Wire wound round a stator tooth must not touch the steel at the stack's end, nor slip off the tooth, and this part sees to both. Outward from the motor's axis, the tooth is 4.5 mm wide between 17.45 and 25.2 mm, with a 1.1 mm hole at 25.4 mm; the rotor's bore has a 16.5 mm radius, and the next tooth is 30 degrees away. A 0.2 mm film covers the tooth's flanks and laps 1 mm past the stack. The coil has five layers of 0.67 mm wire, three full ones and two shorter ones at the outer end, 3 mm high in all. A circuit board rests on this part, 5.3 mm above the stack, and takes the wire's two ends at 17.55 mm, 2.8 mm either side of the centreline. The copper nears 130 °C and is later cast in resin. Production takes 480,000 a year.

Near 130 °C and under tight wire, glass-filled PPS keeps its shape. It also fills thin walls, and the count easily pays for a mould. The part opens straight off the stack, with the parting at the face that lies on the steel.

A saddle 1.8 mm high with rounded edges carries the wire over the tooth's end, so no turn bends round sharp steel. The outer cheek is 11 mm wide and 4.6 mm high, just above the centre of the top layer's wire, so that layer cannot slide outward.

The inner cheek is 5.3 mm high and stands about 0.5 mm above the finished coil, so the board rests on plastic. It is 8.4 mm wide and clears its neighbour by about 0.6 mm. Two 1 mm slots in it lead the wire's ends up to the board's holes; they start 1 mm up, level with the film's edge. A 1 mm peg, 1.8 mm long, locates the part in the stack.

The part in build123d (millimetres):

```python
"""Insulator."""

import math
from build123d import *

TOOTH_W = 4.5
SHOE_X = 17.45
YOKE_X = 25.2
PEG_D = 1
PEG_L = 1.8
PEG_X = 25.4
LINER_T = 0.2
LINER_LAP = 1
SADDLE_H, SADDLE_R = 1.8, 0.8
INNER_CHEEK, OUTER_CHEEK = (0.9, 8.4, 5.3), (1.4, 11, 4.6)  # thickness, width, height
LEAD_SLOT_W = 1
WIRE_D = 0.674  # 0.6 mm copper with grade 2 enamel, at its largest: a layer takes 7.08 of 7.35
LAYERS = (10, 10, 10, 8, 6)  # turns in each layer, from the tooth outward; each lies in the grooves of the one below
TURNS = [[(YOKE_X - LINER_T - (count - k - 0.5 + layer % 2 / 2) * WIRE_D, TOOTH_W / 2 + LINER_T + (0.52 + layer * math.sqrt(3) / 2) * WIRE_D)
          for k in range(count)] for layer, count in enumerate(LAYERS)]
COIL_START, COIL_END = ((SHOE_X + 0.1, side * TURNS[0][0][1]) for side in (1, -1))

with BuildPart() as insulator:
    with BuildSketch(Plane.YZ.offset(SHOE_X - 0.5)) as saddle:
        Rectangle(TOOTH_W, SADDLE_H, align=(Align.CENTER, Align.MIN))
        fillet(saddle.vertices().group_by(Axis.Y)[-1], SADDLE_R - LINER_T)
    extrude(amount=YOKE_X - SHOE_X + 1)
    for x, (thickness, width, height) in ((SHOE_X - INNER_CHEEK[0] / 2, INNER_CHEEK), (YOKE_X + OUTER_CHEEK[0] / 2, OUTER_CHEEK)):
        with BuildSketch():
            with Locations((x, 0)):
                RectangleRounded(thickness, width, 0.3)
        extrude(amount=height, taper=1)
    # two slots lead the wire's ends past the layers and stand them under the board's holes
    with BuildSketch(Plane.XY.offset(LINER_LAP)), Locations(COIL_START, COIL_END):
        Rectangle(2 * INNER_CHEEK[0], LEAD_SLOT_W, align=(Align.MAX, Align.CENTER))
    extrude(amount=INNER_CHEEK[2], taper=-0.6, mode=Mode.SUBTRACT)
    with BuildSketch():
        with Locations((PEG_X, 0)):
            Circle(PEG_D / 2)
    extrude(amount=-PEG_L, taper=2)

result = insulator.part
```
